- Closes a gas port on a vacuum pump until the customer fits a vent valve or purge line there. It must come out and go back with an ordinary spanner.
- The port is G1/8, threaded 9.5 mm deep from its face, in aluminium.
- Round the thread, the face has a recess 13.4 mm across and 1.15 mm deep for a 10 x 1.5 mm O-ring.
- One port sits on a flat only 15.1 mm wide, the other in a round spot face of 20 mm.
- Inside is vacuum with clean, inert gas; outside is room air. Pressure pushes the plug inward with about 13 N (0.1 N/mm² on 13 mm).
- Two per pump, 6,000 a year.

At 13 N the load hardly matters; the seal and the spanner set the shape. The head must land metal to metal on the port face, so that the recess alone fixes the squeeze: (1.5 - 1.15) / 1.5 = 23%. The threaded end is therefore 8 mm long in a 9.5 mm port and can't bottom first. A 1.5 mm relief under the head, 8.4 mm across, lets the thread finish clear of the seat.

I turn it from 16 mm hexagon bar, so the spanner flats need no milling. The corners measure 18.5 mm and fit the 20 mm spot face. The first 2 mm of the 8 mm head is turned to 15.6 mm, which covers the 13.4 mm recess all round and keeps the corners off the seat.

303 stainless cuts freely, which suits 6,000 a year, and needs no plating that could flake into the vacuum.

The part in OpenSCAD (millimetres):

```openscad
// Port plug.

$fn = 96;

G18_D = 9.73;
PLUG_AF = 16;
PLUG_H = 8;
PLUG_THREAD = 8;
eps = 0.01;

PLUG_OUT = [
    [G18_D / 2 - 0.7, -PLUG_THREAD],
    [G18_D / 2, 0.7 - PLUG_THREAD],
    [G18_D / 2, 0],
    [PLUG_AF / 2 - 0.2, 0],
    [PLUG_AF / 2 - 0.2, 2],
    [9.5, 3],
    [9.5, PLUG_H - 1],
    [PLUG_AF / 2 - 0.2, PLUG_H]
];
PLUG_RELIEF = [4.2, -0.75, 1.5];

// Revolves the section between two profiles, less outside grooves (root radius, middle height, width).
module turned(outside, inside, grooves = []) {
    rotate_extrude()
        difference() {
            polygon(concat(outside, [for (i = [len(inside) - 1 : -1 : 0]) inside[i]]));
            for (g = grooves)
                translate([g[0], g[1] - g[2] / 2])
                    square([4, g[2]]);
        }
}

intersection() {
    turned(PLUG_OUT, [[0, -PLUG_THREAD], [0, PLUG_H]], [PLUG_RELIEF]);
    cylinder(h = 2 * (PLUG_H + eps), r = PLUG_AF / 2 / cos(30), center = true, $fn = 6);
}
```
